This link joins the shoulder and elbow drives of a welding robot, 300 a year, and every kilogram of it loads the shoulder. From the shoulder axis at its drive's output face, the elbow axis lies 700 mm up, with its output face 14 mm nearer the robot's middle; the shoulder output has a 160 mm spigot, twelve M10 threads in three groups on 98 and 136 mm circles and a 10 mm dowel at radius 64, and the elbow output a 108 mm spigot, nine M8 on an 82 mm circle and a 10 mm dowel at radius 41. It bears 1,960 N m of bending and about 1,000 N m of twist, carries a 28 mm conduit, and must meet 46 mm rubber sleeves 3° beyond its travel: two on the turret, 31 mm to either side and 147 mm below the shoulder axis (100° forward, 70° back), and two on the elbow, 86 mm to either side and 68 mm above its axis (±80°). Its outer face bears a 2 mm sheet cover on six M5 screws and, over that, two saddles for a 13 mm welding cable and a 10 mm gas hose, 165 and 503 mm above the shoulder axis, each on two M5 screws 76 mm apart, centred 2 mm behind the axis.

Twist decides the section. A closed box about 150 × 104 mm, with walls of 8 to 10 mm, is over 100 times as stiff in torsion as the same section left open. Bending then gives only about 11 MPa in the box. Sand-cast A356, heat treated, makes box, hubs and stop lugs in one light piece.

The conduit runs inside the box, which is open at both ends. Two hand holes of 60 × 75 mm reach its clamps, and a bulkhead at each end keeps the section square while leaving room for the conduit to pass over.

Both spigot bores are milled from the same side, which keeps the axes parallel. Each dowel gets a slot along the radius with 1 mm of travel each way, so the spigot alone centres the arm. Counterbores give the screw heads flat seats with room for hardened washers. Two ramps on the shoulder hub and a block under the elbow hub meet the sleeves with flat faces.

The part in CadQuery (millimetres):

```python
"""Lower arm. x points forward and z up; the shoulder axis (J2) is the Y axis, and the elbow axis (J3) lies at z = 700.
y = 0 is the robot's middle, so the shoulder drive's output face lies at y = -104 and the elbow drive's at y = -90."""

import math
import cadquery as cq

DRAFT, STOCK, LEAD_IN, DRILL_POINT = 1.1, 3, 0.5, 0.182  # foundry draft, machining stock, chamfer of a seat, height of a drill's point over its diameter
PITCH = {3: 0.5, 4: 0.7, 5: 0.8, 6: 1, 8: 1.25, 10: 1.5, 12: 1.75, 32: 1.5}
CLEAR = {3: 3.4, 4: 4.5, 5: 5.5, 6: 6.6, 8: 9, 10: 11}
SLIP = 0.02
MILLED = 0.02  # a pilot too large for the boring head is milled to the middle of H7
MARK, MARK_DEEP, HUB_DOWEL, DOWEL_TRAVEL = 5, 3, 10, 1  # a key of this width drops into both notches of an axis at its zero; the dowels of J1 to J3, and their room each way in their slots
STOP_SLEEVE_D = 46
OVERRUN = 3
ARM = 700
J2_BACK = 70
J2_FORWARD = 100
J3_RANGE = 80
SHOULDER_D = 246
J2_SEAT = -66
J2_STOP = (31, -147)
ARM_OUTER, ARM_INNER, ARM_WALL, ARM_BOX = -232, -128, 10, (135, 532)
ARM_BULKHEADS, BULKHEAD_TOP = (142, 525), -183  # keep both ends of the box section square under torque; the conduit passes over them
ARM_SIDE = [(0, 0, 102), (380, 170, -300), (0, ARM, 70), (-380, 170, -300)]
ARM_BOW = [(-120, -100, 3), (-120, -146, 3), (-8, -153, 120), (130, ARM_OUTER, 110), (566, ARM_OUTER, 110), (700, -138, 110), (800, -133, 3), (800, -100, 3)]  # z, y
J2_HUB_FACE, J2_HUB_FLOOR, J3_HUB_FACE, J3_HUB_FLOOR, J3_HUB_D = -98, -140, -85, -108, 160
ARM_CLAMPS = (165, 503)
LIFT_BOSS = (-155, 505)
ARM_LUGS = [((220, 268), (-190, -166), (80, 102)), ((578, 612), (-150, -122), (85, 85))]  # z, y, height at both ends
CONDUIT_CLAMPS, CONDUIT_AT, CONDUIT_PITCH = (152, 515), (14, -204), 40  # z; x and y of the conduit in the box
J3_SEAT = -58
J3_STOP = (86, 68)  # the bosses before and behind J3
RV_J2_OUT_D, RV_J2_OUT = 160, 38  # cycloidal reducer, 222 across, 121 to 1, 784 N m, with main bearings and seals
RV_J3_OUT_D, RV_J3_OUT = 108, 32  # cycloidal reducer, 159 across, 105 to 1, 412 N m, with main bearings and seals


def point(axis, level, spot):
    a, b = spot
    return {"X": (level, a, b), "Y": (a, level, b)}[axis]


def on(way, level, spot=(0, 0)):
    """The place at a spot of the face that looks along way, with z out of that face."""
    outward = point(way[1], 1 if way[0] == "+" else -1, (0, 0))
    return cq.Location(cq.Plane(point(way[1], level, spot), (0, 1, 0) if way[1] == "X" else (1, 0, 0), outward))


def polar(radius, angle, about=(0, 0)):
    return about[0] + radius * math.cos(math.radians(angle)), about[1] + radius * math.sin(math.radians(angle))


def clusters(pcd, start, spread, about=(0, 0)):
    """Three groups of bolts, one on each post of a reducer's carrier."""
    return [polar(pcd / 2, start + 120 * k + turn, about) for k in range(3) for turn in spread]


def grid(across, along):
    return [(a, b) for a in across for b in along]


def oblong(a0, a1, b0, b1, r):
    """An outline is a list of discs (a, b, radius), anticlockwise, joined by their tangents; a hollow corner has a negative radius."""
    return [(a1 - r, b0 + r, r), (a1 - r, b1 - r, r), (a0 + r, b1 - r, r), (a0 + r, b0 + r, r)]


def rounded(corners):
    """The outline of an anticlockwise polygon (a, b, corner radius)."""
    discs = []
    for before, (a, b, r), after in zip(corners[-1:] + corners[:-1], corners, corners[1:] + corners[:1]):
        back = cq.Vector(before[0] - a, before[1] - b).normalized()
        ahead = cq.Vector(after[0] - a, after[1] - b).normalized()
        turn = ahead.cross(back).z
        centre = cq.Vector(a, b) + (back + ahead) * (r / abs(turn))
        discs.append((centre.x, centre.y, math.copysign(r, turn)))
    return discs


def outline(discs, axis="Y", level=0, inset=0):
    discs = [(a, b, r - inset) for a, b, r in discs]
    path = cq.Workplane("YZ" if axis == "X" else "XZ", origin=point(axis, level, (0, 0)))
    if len(discs) == 1:
        a, b, r = discs[0]
        return path.moveTo(a, b).circle(r)
    normals = [math.degrees(math.atan2(q[1] - p[1], q[0] - p[0]) - math.acos((p[2] - q[2]) / math.dist(p[:2], q[:2]))) for p, q in zip(discs, discs[1:] + discs[:1])]
    for k, disc in enumerate(discs):
        sweep = (normals[k] - normals[k - 1]) % 360 - 360 * (disc[2] < 0)
        start, middle, end = [polar(disc[2], normals[k - 1] + sweep * t, disc) for t in (0, 0.5, 1)]
        path = path.lineTo(*start) if k else path.moveTo(*start)
        path = path.threePointArc(middle, end)
    return path.close()


def prism(axis, discs, start, end):
    return outline(discs, axis, start).extrude(end - start if axis == "X" else start - end)


def lofted(outlines):
    return cq.Workplane(obj=cq.Solid.makeLoft([o.val() for o in outlines], True))


def drafted(discs, low, parting, high, inset=0, draft=DRAFT):
    """A cast body that has the outline at the parting and draws away from it to both ends, along y."""
    levels = sorted({low, high} | ({parting} if low < parting < high else set()))
    return lofted([outline(discs, "Y", level, inset + abs(level - parting) * math.tan(math.radians(draft))) for level in levels])


def spun(way, level, spots, profile):
    """Round tools from their half section (radius, height over the face)."""
    tool = cq.Workplane("XZ").polyline(profile).close().revolve(360, (0, 0, 0), (0, 1, 0)).val()
    return cq.Workplane().newObject([tool.moved(on(way, level, spot)) for spot in spots])


def seat(way, level, d, depth, spots=((0, 0),)):
    """A bore with a lead-in: bored to H7 up to 100."""
    r = (d + MILLED * (d > 100)) / 2
    return spun(way, level, spots, [(0, 0), (r + LEAD_IN, 0), (r, -LEAD_IN), (r, -depth), (0, -depth)])


def sunk(way, level, spots, d, depth):
    """A flat-bottomed counterbore or spot face."""
    return spun(way, level, spots, [(0, 0), (d / 2, 0), (d / 2, -depth), (0, -depth)])


def drilled(way, level, spots, d, depth):
    return spun(way, level, spots, [(0, 0), (d / 2, 0), (d / 2, -depth), (0, -depth - DRILL_POINT * d)])


def tapped(way, level, spots, m, depth):
    core, deep = round((m - PITCH[m]) / 0.05) * 0.05, depth + 2 * PITCH[m]
    return spun(way, level, spots, [(0, 0), (m / 2, 0), (m / 2, -depth), (core / 2, -depth), (core / 2, -deep), (0, -deep - DRILL_POINT * core)])


def shifted(spots, by):
    return [(a + by[0], b + by[1]) for a, b in spots]


def turned_by(spots, angle, about):
    return [(*polar(math.hypot(a, b), math.degrees(math.atan2(b, a)) + angle, about), *rest) for a, b, *rest in spots]


def zero_mark(level, start, end, angle=0, about=(0, 0)):
    """A notch along a radius of an axis."""
    return prism("Y", turned_by(oblong(start, end, -MARK / 2, MARK / 2, MARK / 2 - 0.1), angle, about), level, level - MARK_DEEP)


OUTPUT_BOLTS = {
    "J2": clusters(98, 93, (-12, 12)) + clusters(136, 93, (-9, 9)),
    "J3": clusters(82, 90, (-24, 0, 24)),
}
OUTPUT_DOWELS = {  # spot, diameter, length
    "J2": (polar(64, 33), HUB_DOWEL, 24),
    "J3": (polar(41, 30), HUB_DOWEL, 24),
}


def dowel_slot(level, joint, about=(0, 0)):
    """Milled along the radius, in the pilot's set-up."""
    (a, b), d, length = OUTPUT_DOWELS[joint]
    ends = [(math.hypot(a, b) + side * DOWEL_TRAVEL, 0, (d + SLIP + MILLED) / 2) for side in (-1, 1)]
    return prism("Y", turned_by(ends, math.degrees(math.atan2(b, a)), about), level, level - length / 2 - 0.5)


J2_OUTPUT = J2_SEAT - RV_J2_OUT
J3_OUTPUT = J3_SEAT - RV_J3_OUT
ARM_COVER = oblong(-60, 60, ARM_BOX[0] + 5, ARM_BOX[1] - 5, 6)
ARM_FACE = ARM_OUTER - 0.5
ARM_CLAMP_PITCH, ARM_HOLDS = 76, [(-28, 300), (28, 300), (-18, 455), (18, 455)]
HAND_HOLES = [oblong(-30, 30, z, z + 75, 15) for z in (180, 412)]  # under the cover, beside each conduit clamp
CONDUIT_SCREWS = grid((CONDUIT_AT[0] - CONDUIT_PITCH / 2, CONDUIT_AT[0] + CONDUIT_PITCH / 2), CONDUIT_CLAMPS)
ARM_CUTS = {
    "J2 hub's face": sunk("+Y", J2_HUB_FACE + 4, [(0, 0)], SHOULDER_D + 6, 4),
    "J2 pilot": seat("+Y", J2_HUB_FACE, RV_J2_OUT_D, J2_HUB_FACE - J2_OUTPUT),
    "J3 hub's face": sunk("+Y", J3_HUB_FACE + 4, [(0, ARM)], J3_HUB_D + 6, 4),
    "J3 pilot": seat("+Y", J3_HUB_FACE, RV_J3_OUT_D, J3_HUB_FACE - J3_OUTPUT, [(0, ARM)]),
    "J2 dowel's slot": dowel_slot(J2_OUTPUT, "J2"),
    "J3 dowel's slot": dowel_slot(J3_OUTPUT, "J3", (0, ARM)),
    "J2 zero mark": zero_mark(J2_HUB_FACE, SHOULDER_D / 2 - 6, SHOULDER_D / 2 + 5),
    "J3 zero mark": zero_mark(J3_HUB_FACE, J3_HUB_D / 2 - 8, J3_HUB_D / 2 + 5, 180, (0, ARM)),
    "cover's face": prism("Y", ARM_COVER, ARM_FACE - STOCK - 0.5, ARM_FACE),
    "J2 counterbores": sunk("-Y", J2_HUB_FLOOR - 3, OUTPUT_BOLTS["J2"], 18.5, 14),
    "J2 bolt holes": drilled("-Y", J2_HUB_FLOOR + 11, OUTPUT_BOLTS["J2"], CLEAR[10], 27),
    "J3 counterbores": sunk("-Y", J3_HUB_FLOOR - 1, shifted(OUTPUT_BOLTS["J3"], (0, ARM)), 15.5, 4),
    "J3 bolt holes": drilled("-Y", J3_HUB_FLOOR + 3, shifted(OUTPUT_BOLTS["J3"], (0, ARM)), CLEAR[8], 17),
    "J2 plug's seat": sunk("-Y", J2_HUB_FLOOR - 22, [(0, 0)], 26, 24),
    "J2 plug": tapped("-Y", J2_HUB_FLOOR + 2, [(0, 0)], 12, 38),
    "J3 plug's seat": sunk("-Y", J3_HUB_FLOOR - 1, [(0, ARM)], 26, 3),
    "J3 plug": tapped("-Y", J3_HUB_FLOOR + 2, [(0, ARM)], 12, 20),
    "cover's screws": tapped("-Y", ARM_FACE, grid((-52, 52), (150, 333, 517)), 5, 12.5),
    "clamps' screws": tapped("-Y", ARM_FACE, grid((-2 - ARM_CLAMP_PITCH / 2, -2 + ARM_CLAMP_PITCH / 2), ARM_CLAMPS), 5, 12.5),
    "conduit clamps' counterbores": sunk("-Y", ARM_FACE, CONDUIT_SCREWS, 10, 5.5),  # under the cover
    "conduit clamps' screw holes": drilled("-Y", ARM_FACE + 5.5, CONDUIT_SCREWS, CLEAR[5], 6),
    "clamping holes": drilled("+Y", ARM_INNER, ARM_HOLDS, 8, 10),  # hold the casting on the mill
    "clamping screws' way": drilled("-Y", ARM_FACE - STOCK, ARM_HOLDS[:2], 20, STOCK + ARM_WALL + 2),  # under the cover
    "lifting thread": tapped("+X", 82, [LIFT_BOSS], 12, 24),
}


def j2_lugs():
    """Two ramps on the hub, whose radial faces meet the buffers under the shoulder.."""
    reach = math.hypot(*J2_STOP)
    met = math.degrees(math.atan2(*J2_STOP) - math.asin(STOP_SLEEVE_D / 2 / reach)) - OVERRUN
    for side, travel in ((1, J2_FORWARD), (-1, J2_BACK)):
        corners = [(*polar(r, 90 - side * (met - travel - back)), 3) for r, back in ((108, 0), (reach + 11, 0), (reach + 9, 6), (114, 34))]
        yield rounded(corners[::side])


def j3_lug():
    """A block under the hub, whose flanks meet the elbow's buffers.."""
    x, z = turned_by([J3_STOP], -J3_RANGE - OVERRUN, (0, ARM))[0]
    return oblong(STOP_SLEEVE_D / 2 - x, x - STOP_SLEEVE_D / 2, z - 16, z + 26, 4)


def arm_skin():
    beam = (
        drafted(ARM_SIDE, ARM_OUTER - 10, ARM_INNER, ARM_INNER)
        .intersect(prism("X", rounded([(y, z, r) for z, y, r in ARM_BOW[::-1]]), -150, 150))
        .edges()
        .filter(lambda e: e.BoundingBox().ymax < ARM_INNER - 1)
        .fillet(4.5)
    )
    skin = beam.union(drafted([(0, 0, SHOULDER_D / 2)], -134, ARM_INNER, J2_HUB_FACE + STOCK).faces("<Y").edges().fillet(4))
    skin = skin.union(drafted([(0, ARM, J3_HUB_D / 2 + 1)], ARM_INNER - 1, ARM_INNER, J3_HUB_FACE + STOCK))
    for hub, toe, top in (((0, 0, 95), 230, J2_HUB_FACE - 3), ((0, ARM, 66), ARM - 170, J3_HUB_FACE - 12)):  # ramps from the beam to both hubs
        foot = outline([hub, (0, toe, 56)], "Y", ARM_INNER - 2)
        crest = outline([hub[:2] + (hub[2] - 4,), (0, (toe + 2 * hub[1]) / 3, 44)], "Y", top)
        skin = skin.union(lofted([foot, crest]))
    skin = skin.union(drafted(ARM_COVER, ARM_FACE - STOCK, ARM_OUTER + 5, ARM_OUTER + 5, inset=1))
    for lug in j2_lugs():
        skin = skin.union(drafted(lug, -134, ARM_INNER, J2_HUB_FACE - 4))
    skin = skin.union(drafted(j3_lug(), ARM_INNER - 1, ARM_INNER, J3_HUB_FACE - 3))
    for (low, high), y, heights in ARM_LUGS:
        lug = rounded([(56, low, 4), (heights[0], low, 4), (heights[1], high, 4), (56, high, 4)])
        skin = skin.union(drafted(lug, y[0], ARM_INNER, y[1]).faces("<Y").edges().fillet(2))
    return skin.union(prism("X", [(*LIFT_BOSS, 18), (ARM_INNER - 3, LIFT_BOSS[1] - 16, 3), (ARM_INNER - 3, LIFT_BOSS[1] + 16, 3)], 60, 82))


def arm_room():
    room = drafted(ARM_SIDE, ARM_OUTER - 30, ARM_INNER, ARM_INNER - 8, inset=ARM_WALL).faces(">Y").edges().fillet(5)
    room = room.cut(prism("X", oblong(ARM_OUTER - 40, ARM_OUTER + ARM_WALL, *ARM_BOX, 5), -100, 100))  # outer wall of the box section
    for hole in HAND_HOLES:
        room = room.union(drafted(hole, ARM_OUTER - 30, ARM_OUTER + ARM_WALL + 2, ARM_OUTER + ARM_WALL + 2))
    for z in ARM_BULKHEADS:
        room = room.cut(drafted(oblong(-110, 110, z - ARM_WALL / 2 - 1, z + ARM_WALL / 2 + 1, 2), BULKHEAD_TOP, ARM_INNER, ARM_INNER))
    room = room.cut(prism("Y", [(0, 0, 81)], J2_HUB_FLOOR, ARM_INNER))
    inner, outer = OUTPUT_BOLTS["J2"][:6], OUTPUT_BOLTS["J2"][6:]
    for k in (0, 2, 4):  # a pad under each cluster of bolts
        pad = [(*spot, 12) for spot in (inner[k], outer[k], outer[k + 1], inner[k + 1])]
        room = room.cut(drafted(pad, J2_HUB_FLOOR - 2, J2_HUB_FLOOR + 1, J2_HUB_FLOOR + 1, draft=10))
    room = room.cut(prism("X", rounded([(-130, -96, 2), (-130, 40, 2), (-139, 40, 2), (-158, -20, 10), (-143, -96, 2)]), -5, 5))  # rib in the hub
    room = room.cut(prism("X", [(*LIFT_BOSS, 15)], 52, 70))
    room = room.union(prism("Y", [(0, ARM, 56)], ARM_INNER - 20, J3_HUB_FLOOR).faces(">Y").edges().fillet(4))
    groove = (
        cq.Workplane("XY")
        .polyline([(90, -70), (90, -116), (94, -121), (109, -121), (113, -116), (113, -70)])
        .close()
        .revolve(360, (0, 0, 0), (0, 1, 0))
    )
    return room.union(groove)  # lightens the J2 hub


arm = arm_skin().cut(arm_room())
for tools in ARM_CUTS.values():
    arm = arm.cut(tools)

result = arm
```
